Staff set a patient's chair to a noted height and need to read it at a glance from either side.

- The moving tube has a 6 mm steel wall with an M5 thread on each side.
- A fixed outer wall surrounds it. Its outside face is 20 mm from the tube's face.
- That wall has an upright slot 9 mm wide, long enough for the whole 200 mm stroke.
- A scale is engraved beside the slot, with ticks that start 8 mm from its centreline.
- The part is carried by the tube, shows the height against the ticks, and touches neither slot nor wall.
- It may be knocked by knees and bags, and must be seen against white paint.
- Two per chair, 600 a year.

Since the pointer screws into the tube and looks out through a slot, it can be one turned piece: stud, stem and head. The stem is 6.6 mm thick in the 9 mm slot, which leaves 1.2 mm on each side for the tube's play. The head begins 1.5 mm clear of the outer wall.

Its diameter comes from the scale. At 16 mm the rim reaches exactly 8 mm from the centreline, where the ticks begin, so the eye needs no extra mark. The face is crowned to shed knocks, and painted red to stand out on white.

The M5 stud is 7 mm long, and 4.4 mm of its thread grip the 6 mm wall. A relief behind the thread lets the shoulder seat on the tube. That relief is only 3.8 mm thick and takes every knock on the head, so I use 42CrMo4 rather than mild steel.

A plain round head gives a tool no hold: the pointer could only be screwed in finger-tight, and knocks or idle hands could undo it. So the 8 mm flat of its face has a hexagon socket, 4 mm across flats and 3 mm deep, and the stud is tightened with a key and thread locker.

The part in build123d (millimetres):

```python
"""Height pointer."""

from functools import cache
from build123d import *

PEDESTAL = 220
LIFT_W = 180


def outline(points, plane=Plane.XY):
    """A sketch through corners (u, v) or (u, v, radius)."""
    corners = [p[:2] for p in points]
    clockwise = sum(a[0] * b[1] - a[1] * b[0] for a, b in zip(corners, corners[1:] + corners[:1])) < 0
    with BuildSketch() as sketch:
        Polygon(*(corners[::-1] if clockwise else corners), align=None)
        for p in points:
            if len(p) > 2:
                fillet(sketch.vertices().sort_by_distance((*p[:2], 0))[0], p[2])
    return plane * sketch.sketch


def turned(points, mode=Mode.ADD):
    """Revolves corners (radius, z) about the z axis."""
    revolve(outline(points, Plane.XZ), Axis.Z, mode=mode)


@cache
def make_height_pointer():
    reach = (PEDESTAL - LIFT_W) / 2
    with BuildPart() as part:
        turned([(0, -7), (2, -7), (2.5, -6.5), (2.5, -1.6), (1.9, -1.6), (1.9, 0), (3.3, 0), (3.3, reach + 1.5), (8, reach + 1.5), (8, reach + 5), (4, reach + 9), (0, reach + 9)])
        with BuildSketch(Plane.XY.offset(reach + 9)):
            RegularPolygon(2, 6, major_radius=False)  # socket for a 4 mm key
        extrude(amount=-3, mode=Mode.SUBTRACT)
    return part.part


result = make_height_pointer()
```
